Under a downward-looking camera, a 50 x 50 x 3 mm filter glass must slide in and out by hand, centred on the lens axis. Measure from that axis, and up from the roof on which the part slides. A sheet-metal housing surrounds it, 81.6 mm wide and 20.8 high inside, open 36 mm in front of the axis and closed 91.8 behind. A soft 8 mm foam pad, 68 long x 76 wide, hangs from its top and must be squeezed by about a quarter to seal out light and hold the part. The lens's nose comes down to 16.3 mm. The roof has a 46 mm hole on the axis. Posts of 4.2 mm stand 47 and 86 mm behind it, 24.5 either side, with a cable grommet of 24 mm diameter between them at 66. A front plate seats at the housing's mouth, held by M3 screws 33 mm either side, 7.5 up.

It slides on painted steel and holds glass, so I choose acetal: low friction, no scratching, and easily routed from plate. It must be black, as natural acetal lets some light through, past the filter's edge.

The block is 80.5 mm wide, which leaves 0.5 mm a side, and 15 mm thick. That squeezes the foam to 5.8 mm and clears the lens by 1.3 mm. Chamfers of 2.5 mm round the top let it pass under the foam.

The seat is 51 mm square and 5.5 deep, so the glass lies below the foam. A cutter leaves round corners, so 7 mm reliefs make room for the glass's own. Two 16 mm notches let fingers lift it, and a 44 mm aperture leaves an unbroken land under its edge.

Behind the seat a slot 59 mm wide starts 39 mm from the axis and clears the posts and the grommet. The front has two blind M3 threads, 11 mm deep, for the plate.

CAD program (build123d, mm):

```python
"""Filter drawer. The lens axis stands at x = 193, y = 0, the roof lies at z = 502, and the front faces -x."""

from build123d import *

TOP = 502
COVER_T = 1.52
AXIS = 193  # optical axis, on the middle plane
TAP_DRILL = {3: 2.5, 4: 3.3}
TAP_DEEP, DRILL_DEEP = 11, 13  # blind threads
HOUSING_X = (157, 286)
SEAT = 51
SEAT_DEEP = 5.5
APERTURE = 44
DRAWER_W = 80.5
DRAWER_T = 15
DRAWER_END = 279
DRAWER_FORK = (232, 59)
NOTCH_D, NOTCH_PITCH, RELIEF_D, RELIEF_PITCH = 16, 55, 7, 48
LEAD_IN = 2.5  # chamfers that pass under the foam


def seat(origin, normal, x_dir=None):
    """A place on a face, its z axis along the normal."""
    return Plane(origin=origin, x_dir=x_dir, z_dir=normal).location


def seats(normal, points):
    return [seat(p, normal) for p in points]


def raised(places, height):
    return [p * Pos(0, 0, height) for p in places]


FORWARD = (-1, 0, 0)
DRAWER_SCREWS = seats(FORWARD, [(HOUSING_X[0] - COVER_T, y, TOP + DRAWER_T / 2) for y in (-33, 33)])
DRAWER_HOLES = raised(DRAWER_SCREWS, -COVER_T)
CUT = Mode.SUBTRACT


def pierce(places, d, reach=4):
    with Locations(*places):
        Cylinder(d / 2, 2 * reach, mode=CUT)


def tapped(places, d):
    pierce(places, d, TAP_DEEP)
    pierce(places, TAP_DRILL[d], DRILL_DEEP)


fork, gap = DRAWER_FORK
with BuildPart() as drawer:
    with BuildSketch(Plane.XY.offset(TOP)) as outline:
        with Locations(((HOUSING_X[0] + DRAWER_END) / 2, 0)):
            Rectangle(DRAWER_END - HOUSING_X[0], DRAWER_W)
        fillet(outline.vertices().group_by(Axis.X)[-1], 3)
        with Locations((DRAWER_END, 0)):  # clears the posts and the cable grommet
            RectangleRounded(2 * (DRAWER_END - fork), gap, 4, mode=CUT)
        with Locations((AXIS, 0)):
            Circle(APERTURE / 2, mode=CUT)
    extrude(amount=DRAWER_T)
    chamfer(drawer.faces().sort_by(Axis.Z)[-1].outer_wire().edges(), LEAD_IN)
    top = Plane((AXIS, 0, TOP + DRAWER_T))
    with BuildSketch(top):
        RectangleRounded(SEAT + 2 * LEAD_IN, SEAT + 2 * LEAD_IN, LEAD_IN + 1)
    extrude(amount=-LEAD_IN, taper=45, mode=CUT)
    with BuildSketch(top):
        Rectangle(SEAT, SEAT)
        with GridLocations(RELIEF_PITCH, RELIEF_PITCH, 2, 2):  # reliefs for the glass's corners
            Circle(RELIEF_D / 2)
        with GridLocations(0, NOTCH_PITCH, 1, 2):  # finger notches; the glass lies on an unbroken land
            Circle(NOTCH_D / 2)
    extrude(amount=-SEAT_DEEP, mode=CUT)
    tapped(DRAWER_HOLES, 3)

result = drawer.part
```
